- Joins the two sides of a toy excavator's cab to its keel, and carries a 5 mm water tube on its top face.
- Datum: floor centre, x to the rear, y to the right.
- Keel: upright, 3 mm thick, centred on y = 0. It has a slot 100.8 mm long and 2.92 mm high, centred on the datum, with about 5 mm of wood behind the slot. The floor slides in from the left and must stop by itself when centred.
- Cab sides: 3 mm plates with inner faces at y = ±14, pressed on afterwards. Slots of 21.8 x 2.92 mm are centred at x = -28.5 and 32.5.
- Load: lifting the toy by its cab puts 2.1 N between cab sides and keel.
- Assembly by hand, without glue. Some spilt water.
- Quantity 20,000 a year; no dedicated tooling.

A child cannot easily judge when the floor is centred in the keel, so the plate has to say so itself. On the left half its rear edge stands out by 2 mm, from y = -14 to -1.5. That step runs against the keel's left face exactly when the floor is in the middle.

Laser-cut 3 mm plywood fits the 2.92 mm slots and makes the step at no extra cost. The plate is 101 mm long, 0.2 mm more than the keel's slot, which gives the grip. Its 28 mm width fills the space between the cab sides and sets their distance.

Two tabs on each side, 22 mm long, pass through the 3 mm cab sides and end flush. They too are 0.2 mm longer than their slots. Corner lead-ins of 0.5 mm ease the start.

The model, in build123d:

```python
"""Cab floor. The origin is the middle of its underside, half the sheet's thickness below the brief's datum."""

from build123d import *

SHEET = 3  # set to the measured thickness of each batch
LEAD = 0.5  # lead-in on the corners of the plate and its tabs
SIDE_PLAY = 0.5  # between nested plates
CHEEK_Y = STICK_Y = 8.5
BOOM_Y = STICK_Y + SHEET + SIDE_PLAY
MAST_Y = BOOM_Y + SHEET + SIDE_PLAY
FLOOR_X = 7.5
FLOOR_L = 101
FLOOR_TAB_X, FLOOR_TAB, FLOOR_PITCH = 9.5, 22, 61
FLOOR_STOP = 2  # a step in the floor's rear edge meets the keel when the floor is centred


def tongue(length, span):
    """A strip along Y whose two ends are tabs with lead-ins."""
    with BuildSketch(mode=Mode.PRIVATE) as strip:
        Rectangle(length, span)
        chamfer(strip.vertices(), LEAD)
    return strip.sketch


side = MAST_Y - SHEET / 2
with BuildPart() as floor:
    with BuildSketch():
        add(tongue(FLOOR_L, 2 * side))
        with Locations((FLOOR_TAB_X - FLOOR_X, 0)), GridLocations(FLOOR_PITCH, 0, 2, 1):
            add(tongue(FLOOR_TAB, 2 * MAST_Y + SHEET))
        with Locations((FLOOR_L / 2, -side)):
            Rectangle(2 * FLOOR_STOP, side - SHEET / 2, align=(Align.CENTER, Align.MIN))
    extrude(amount=SHEET)

result = floor.part
```
